- Closes the tipping end of the steel cradle under a barrow's tub, between two struts that rise at 55°, and ties the struts together.
- Datum: the plate's lower edge, level with the tops of the cradle's rails.
- Struts: 20 mm square, inner faces 400 mm apart.
- Rails: inner faces 380 mm apart; they end 12 mm beyond the struts' centre line.
- Let into it: two open box brackets, 100 wide and 50 high, centred 134 mm either side of the middle and 70 mm up the slope.
- The tub's wall lies behind, about 49 mm clear at 138 mm up.
- Carries no payload, but gets knocks from spades and stones. Hands touch it.
- One a machine, 100 a year.

With no payload to carry, thin sheet will do: 1.5 mm DC01, which folds and welds easily. A flat sheet 400 mm wide would dent and drum, though, so both long edges get a 16 mm flange.

The flanges go opposite ways. The upper one turns toward the tub, where there is room, and leaves no raw edge facing the user. The lower one turns outward and dips between the rails, so it is only 378 mm long and clears each rail by 1 mm. It ends about level with the rails' ends.

The plate is 138 mm high, which leaves 43 to 45 mm of sheet above and below the brackets. Their windows are 100.4 by 50.4 mm, a close fit for welding thin sheet.

Outline and windows are laser cut and the flanges folded. Their free edges are broken, for hands and for the coating.

CAD program (OpenSCAD, mm):

```openscad
// Nose plate. From its lower edge up the struts; the upper flange is folded toward the tub, the lower one away from it.

$fn = 96;
eps = 0.1;

SIDES = [-1, 1];
RAIL = [30, 20, 3];  // the cradle's rails: width, height, wall
STRUT = [20, 20, 1.5];
CRADLE_Y = 220;
// the broad member between the tipping-end struts closes the cradle there
NOSE_T = 1.5;
NOSE_PLATE_H = 138;
NOSE_FLANGE = 16;
BRACKET = [100, 50, 1.5];
BRACKET_AT = [134, 70];
BRACKET_PLAY = 0.4;

BAR_L = 2 * (CRADLE_Y - RAIL[0]);
NOSE_PLATE_L = 2 * (CRADLE_Y - STRUT[0]);
upper = [-NOSE_PLATE_L / 2, NOSE_PLATE_L / 2];
lower = [1 - BAR_L / 2, BAR_L / 2 - 1];

function corner_r(size) = 1.5 * size[2];

function arc(c, r, from, to, n = 24) =
    [for (i = [0:n]) let (a = from + (to - from) * i / n) c + r * [cos(a), sin(a)]];

// The section across a fold: a strip of the plate, the bend and the wall, its outer face at x = 0.
module fold_profile(height, t) {
    lap = 1;  // into the plate
    bend = [-2 * t, 2 * t];
    polygon(concat(
        [[-2 * t - lap, 0]],
        arc(bend, 2 * t, -90, 0),
        [[0, height], [-t, height]],
        arc(bend, t, 0, -90),
        [[-2 * t - lap, t]]
    ));
}

module wall_outline(span, height, r = 2) {
    hull() {
        translate([span[0], -eps])
            square([span[1] - span[0], height / 2]);
        for (x = [span[0] + r, span[1] - r])
            translate([x, height - r])
                circle(r);
    }
}

// A wall folded up at an inside radius of one thickness, over span along the edge.
module flange(span, height, t) {
    intersection() {
        translate([span[0] - eps, 0, 0])
            rotate([90, 0, 90])
                linear_extrude(span[1] - span[0] + 2 * eps)
                    fold_profile(height, t);
        translate([0, 1, 0])
            rotate([90, 0, 0])
                linear_extrude(2 * t + 3)
                    wall_outline(span, height);
    }
}

module rounded_rectangle(size, r) {
    offset(r = r)
        square([size[0] - 2 * r, size[1] - 2 * r], center = true);
}

union() {
    linear_extrude(NOSE_T)
        difference() {
            translate([0, NOSE_PLATE_H / 2])
                square([NOSE_PLATE_L, NOSE_PLATE_H - 4 * NOSE_T], center = true);
            for (s = SIDES)
                translate([s * BRACKET_AT[0], BRACKET_AT[1]])
                    rounded_rectangle([BRACKET[0] + BRACKET_PLAY, BRACKET[1] + BRACKET_PLAY], corner_r(BRACKET));
        }
    translate([0, NOSE_PLATE_H, 0])
        flange(upper, NOSE_FLANGE, NOSE_T);
    translate([0, 0, NOSE_T])
        rotate([180, 0, 0])
            flange(lower, NOSE_FLANGE, NOSE_T);
}
```
